- A 5 mm acrylic hood needs something at its rear edge that a hinge can be screwed to. This part is that edge.
- Datums: underside of the hood's top, its rear edge and its middle.
- Above and at the ends: it joins the hood's top and two acrylic cheeks, 1,146 mm apart inside.
- Behind: an aluminium hinge leaf, its front face in line with the hood's rear edge. It has M3 threads 11 mm below the datum at 0, ±200, ±400, ±510 and ±545 mm.
- In front: a steel bar, 20 mm high, from 1 to 21 mm below the datum. The screws pass through it into the leaf. Its holes, except the middle one, are slots 5 mm long, because the threads of so long a hinge scatter.
- Below: the arms of the hood's frame cross 26 mm under the datum.
- A gas strut near each end brings 80 N into these screws.
- Room temperature may vary by 20 K; solvent vapour.
- 200 a year.

Cement bonds acrylic to acrylic, and a rib of the same material grows with the hood instead of straining the joint. So this is a plain strip of 10 mm acrylic, 1,146 mm long and 24 mm high, laser cut together with its middle hole and slots. It is then annealed at 80 °C for four hours, because a laser-cut edge holds stress and would craze under the cement and the solvent vapour.

The 10 mm thickness gives the cement a broad seat under the hood's top, where the 5 mm sheet alone offers only an edge. The 24 mm height backs the whole 20 mm bar and ends 2 mm above the frame's arms.

The middle hole is 4.5 mm for a 3 mm screw, and the other eight are slots 8 mm long and 4.5 mm high. Against the metal the outermost hole shifts by about 545 x 0.00006 x 20 = 0.65 mm over 20 K. The hinge's threads may scatter by the 1 mm that the bar's slots allow, and the hood can sit 0.75 mm off centre on its middle screw. That makes 2.4 mm, and the slots leave (8 - 3) / 2 = 2.5 mm free each way along the rib. Round 4.5 mm holes would leave 0.75 mm, which is 0.9 mm short even with the hood centred, and a hole that presses on its screw could start a crack.

The strut pushes 21.5 mm outside the last screw, and the next one is 35 mm further in, so at worst the last screw takes 80 x 56.5 / 35 = about 130 N. The clamped joint between bar and leaf carries it, so no thread is cut in the acrylic.

CAD program (OpenSCAD, mm):

```openscad
// Hood rib, placed as in the whole machine: x = 0 is the hood's middle,
// y = 140 its rear edge and z = 469 the underside of its top; y runs to the rear, z up.

$fn = 96;

HOOD_W = 1156;
HOOD_T = 5;
HOOD_TOP = 474;
HOOD_BACK = 140;
HINGE_HOLES = [-545, -510, -400, -200, 0, 200, 400, 510, 545];
RIB_T = 10;
LEAF_Z = 458;
CLEAR_4 = 4.5;
SLOT_L = 8;  // room for growth, the scatter of the hinge's threads and a hood off centre
eps = 0.01;

module rib_blank() {
    translate([HOOD_T - HOOD_W / 2, HOOD_BACK - RIB_T, LEAF_Z - 13])
        cube([HOOD_W - 2 * HOOD_T, RIB_T, HOOD_TOP - HOOD_T - (LEAF_Z - 13)]);
}

// Round in the middle, slots along the rib elsewhere.
module hood_fix_holes() {
    for (x = HINGE_HOLES)
        translate([x, HOOD_BACK - RIB_T - eps, LEAF_Z])
            rotate([-90, 0, 0])
                hull()
                    for (s = [-1, 1])
                        translate([x == 0 ? 0 : s * (SLOT_L - CLEAR_4) / 2, 0, 0])
                            cylinder(d = CLEAR_4, h = RIB_T + 2 * eps);
}

difference() {
    rib_blank();
    hood_fix_holes();
}
```
